This wall closes the right side of a tracked robot's watertight hull and carries a driven axle at the rear and an idler at the front; 220 are needed a year. It joins a 5052 aluminium tub 476 mm long and 126 high, with 45 degree corners of 31 mm (20 at the lower rear) and bends of 8 mm outside radius; the axles lie 180 mm either side of the middle, 51 above the tub's underside, and the track runs 9 mm outside the wall's inner face. At the rear axle a 42 mm boss passes through, with M5 screws (rearward, up) at (22, -41.3), (43.4, -17.6), (-49.3, 8) and (-13.1, 48.2); at the front a like boss and M5 screws at (±17, ±38) must slide 6 mm forward and 2 back, sealed inside by an O-ring of 63 mm bore and outside by 25 mm washers, and a tensioner is held by M5 screws at (54, ±15).

The wall must weld to a 5052 tub, seal round two bosses and leave room for the track. I take 3 mm sheet of the same alloy, which welds well and leaves 6 mm to the track. It stays flat, so one laser cut makes the outline and every opening.

The outline repeats the tub's section, so the weld runs along one continuous edge. The rear boss gets a 42.4 mm hole, and the fixed M5 screws 5.5 mm holes.

At the front the boss and its four screws get slots with 8 mm of travel, centred 2 mm ahead of their middle positions. The large slot ends 25.2 mm from its centre. With the idler at either end of its travel, the O-ring's inside edge still lies 27.5 mm from there, so it always has 2.3 mm of flat wall inside it. The small slots reach 10.75 mm from a screw at its limit, and the 12.5 mm radius of the washers covers them.

The model, in CadQuery:

```python
"""Right hull side. x runs rearward from the tub's middle, y up from the ground, which lies 50 below the tub's underside, and z inward from the wall's outer face."""

import cadquery as cq

BELT_T = 7
CLEAT_H = 5
WHEELBASE = 360
WHEEL_R = 89
AXLE_X = WHEELBASE / 2
AXLE_Z = WHEEL_R + BELT_T + CLEAT_H
HULL_X = 238
HULL_BOTTOM = 50
HULL_TOP = 176
SKIN_T = 2
SIDE_T = 3
BEND_R = 6
FACET = 31
TAIL_FACET = 20  # the tail's lower facet leaves a wall high enough for the battery door
MOTOR_RISE = (42, -17)  # right and left: both motors lie at the tail, one over the other, where they balance the arm's load
CASE_SCREWS = [(-44, 16), (-44, -16), (42, 27), (42, -27)]
BOSS_D = 42
IDLER_SLIDE = (6, 2)
IDLER_SCREWS = [(x, y) for x in (-17, 17) for y in (-38, 38)]  # a key reaches them through the wheel's large holes
JACK_X = 54
JACK_SCREW_Z = 15
CLEAR = {2: 2.4, 2.5: 2.9, 3: 3.4, 4: 4.5, 5: 5.5, 6: 6.6}


def hull_section(lower):
    """Half of the hull's side view, from the floor round one end to the deck; lower is the size of the lower facet."""
    return [(HULL_X - lower, HULL_BOTTOM), (HULL_X, HULL_BOTTOM + lower), (HULL_X, HULL_TOP - FACET), (HULL_X - FACET, HULL_TOP)]


JACK_SCREWS = [(JACK_X, z) for z in (-JACK_SCREW_Z, JACK_SCREW_Z)]
rise = MOTOR_RISE[0]
forward, back = IDLER_SLIDE

hull_outline = hull_section(TAIL_FACET) + [(-x, z) for x, z in hull_section(FACET)[::-1]]
side = cq.Workplane("XY").polyline(hull_outline).close().extrude(SIDE_T).edges("|Z").fillet(BEND_R + SKIN_T)

drive = cq.Workplane("XY", origin=(AXLE_X, AXLE_Z, 0))
idler = cq.Workplane("XY", origin=(-AXLE_X, AXLE_Z, 0))
slots = cq.Workplane("XY", origin=(-AXLE_X + (back - forward) / 2, AXLE_Z, 0))

boss_hole = drive.circle(BOSS_D / 2 + 0.2).extrude(SIDE_T)
case_holes = drive.transformed(rotate=(0, 0, 180 - rise)).pushPoints(CASE_SCREWS).circle(CLEAR[5] / 2).extrude(SIDE_T)
jack_holes = idler.pushPoints(JACK_SCREWS).circle(CLEAR[5] / 2).extrude(SIDE_T)

# track tension
idler_slot = slots.slot2D(forward + back + BOSS_D + 0.4, BOSS_D + 0.4).extrude(SIDE_T)
screw_slots = slots.pushPoints(IDLER_SCREWS).slot2D(forward + back + CLEAR[5], CLEAR[5]).extrude(SIDE_T)

result = side.cut(boss_hole).cut(case_holes).cut(jack_holes).cut(idler_slot).cut(screw_slots)
```
